Hot gas leaves a kerosene lantern through this sliding flue, which reaches about 150 °C and also presses on the globe. Heights count from the globe's top edge, a glass ring from 38.2 to 40.7 mm in radius: a skirt to be joined to the flue has a conical underside at 29° to the level, passing a radius of 34 mm at 12.9 mm, and an inside radius of 41.6 mm round the glass; a spring, 51.8 mm inside and 55.4 mm outside, presses down with up to 14 N from a face 16 mm up; the housing above has a round guide hole of 50.7 mm at 85.5 mm; and a roof sloping at 21° has its underside at 107.4 mm where the radius is 25 mm, with four slots 8.4 by 1.2 mm there. The flue rises 33 mm, must not drop through when the globe is out, and is needed 100,000 times a year.

I make it as one stepped cup, drawn in four stages from 0.4 mm DC01 steel with an anneal on the way, so there is no seam in the flue.

The tube is 50 mm outside, with 0.35 mm of play in its guide. A shoulder, flat out to a radius of 27.9 mm, carries the spring. From there the wall follows the skirt's cone, where it is spot-welded, and ends in a flange of 41.4 mm radius that covers the whole edge of the glass.

Four windows between legs 11 mm wide let the gas out. They are 12.7 mm high. Each leg ends in a tab 8 mm wide: the shoulders beside it carry the roof, and the tab is bent over it.

A bead of 27 mm radius above the guide stops the flue when the globe is out. It could not pass the hole, so it is rolled after assembly. Zinc and paint keep off rust.

The model, in FreeCAD:

```python
"""Chimney. Z counts up from the lantern's foot: the globe's top edge, the brief's zero, lies at z = 181.3."""

import FreeCAD as App
import Part
from FreeCAD import Vector
from math import copysign, cos, radians, sin, tan

sheet = 0.4
head_r = 38
chimney_r = 25
skirt_r = 42
crown_top = 293
crown_knee = 15
crown_slope = 21
crown_z = lambda r: crown_top - (r - crown_knee) * tan(radians(crown_slope))
spring_seat, globe_top, foot_r = 197.3, 181.3, 37.95
chimney_foot = [(chimney_r, spring_seat, 1), (28.4, spring_seat, 2), (foot_r, 192, 6.6), (foot_r, globe_top + sheet, 0.8),
                (skirt_r - sheet - 0.2, globe_top + sheet)]
tabs, tab_w, tab_length = 4, 8, 5.5
leg_top = crown_z(chimney_r) - sheet / cos(radians(crown_slope))
chimney = [(chimney_r + tab_length, crown_z(chimney_r + tab_length)), (chimney_r, crown_z(chimney_r), 0.2),
           (chimney_r, 275.5, 3), (27.4, 270.8, 1.2), (chimney_r, 269.4, 0.8), *chimney_foot]
leg_w, window_sill, window_corner = 11, 276, 3
z_axis = Vector(0, 0, 1)


def corners(profile, depth):
    """The profile that runs at a depth to the right of this one."""
    ways = [(Vector(*b[:2]) - Vector(*a[:2])).normalize() for a, b in zip(profile, profile[1:])]
    moved = []
    for corner, a, b in zip(profile, [ways[0], *ways], [*ways, ways[-1]]):
        point = Vector(*corner[:2]) + (a + b).cross(z_axis) * (depth / (1 + a.dot(b)))
        moved.append((point.x, point.y, 0 if a is b else corner[2] + depth * copysign(1, a.cross(b).z)))
    return moved


def upright_face(outline):
    """The face on the XZ plane within an outline of (x, z, corner radius)."""
    first = last = Vector(*outline[0][:2])
    edges = []
    for before, (x, y, radius), after in zip(outline, outline[1:], outline[2:] + outline[:1]):
        point = Vector(x, y)
        if not radius:
            edges.append(Part.LineSegment(last, point).toShape())
            last = point
            continue
        back = (Vector(*before[:2]) - point).normalize()
        ahead = (Vector(*after[:2]) - point).normalize()
        half = back.getAngle(ahead) / 2
        reach = radius / tan(half)
        start, end = point + back * reach, point + ahead * reach
        middle = point + (back + ahead).normalize() * (radius / sin(half) - radius)
        edges.append(Part.LineSegment(last, start).toShape())
        edges.append(Part.Arc(start, middle, end).toShape())
        last = end
    edges.append(Part.LineSegment(last, first).toShape())
    return Part.Face(Part.Wire(edges)).rotated(Vector(0, 0, 0), Vector(1, 0, 0), 90)


def wall(profile, t):
    """The section of a wall along a profile."""
    return upright_face(corners(profile, 0) + corners(profile, t)[::-1])


def shell(profile, t=sheet):
    """A round pressing."""
    # the seam lies at 45 degrees, clear of the legs
    section = wall(profile, t).rotated(Vector(0, 0, 0), z_axis, 45)
    return section.revolve(Vector(0, 0, 0), z_axis, 360)


def chimney_legs():
    """What the four windows leave: the tube up to the sill, and a leg on each axis."""
    outline = [
        (-skirt_r, 0, 0),
        (skirt_r, 0, 0),
        (skirt_r, window_sill, 0),
        (leg_w / 2, window_sill, window_corner),
        (leg_w / 2, crown_top + tab_length, 0),
        (-leg_w / 2, crown_top + tab_length, 0),
        (-leg_w / 2, window_sill, window_corner),
        (-skirt_r, window_sill, 0),
    ]
    side = upright_face(outline).translated(Vector(0, -skirt_r, 0)).extrude(Vector(0, 2 * skirt_r, 0))
    return side.fuse(side.rotated(Vector(0, 0, 0), z_axis, 90))


part = shell(chimney).common(chimney_legs())

# all that is pressed outside the legs and above them goes, but for the tabs
z = window_sill + window_corner
waste = Part.makeCylinder(head_r, 20, Vector(0, 0, z))
waste = waste.cut(Part.makeCylinder(chimney_r + 0.1, leg_top - z, Vector(0, 0, z)))
tab_start = chimney_r - tab_length
tab_end = chimney_r + tab_length - 0.1
round_x = tab_end - tab_w / 2
a, b = Vector(round_x, -tab_w / 2, z), Vector(round_x, tab_w / 2, z)
tab_outline = Part.Wire([
    Part.Arc(a, Vector(tab_end, 0, z), b).toShape(),
    *Part.makePolygon([b, Vector(tab_start, tab_w / 2, z), Vector(tab_start, -tab_w / 2, z), a]).Edges,
])
slot = Part.Face(tab_outline).extrude(Vector(0, 0, 20))
for i in range(tabs):
    waste = waste.cut(slot.rotated(Vector(0, 0, 0), z_axis, i * 360 / tabs))
part = part.cut(waste)

result = part.removeSplitter()
Part.show(result)
```
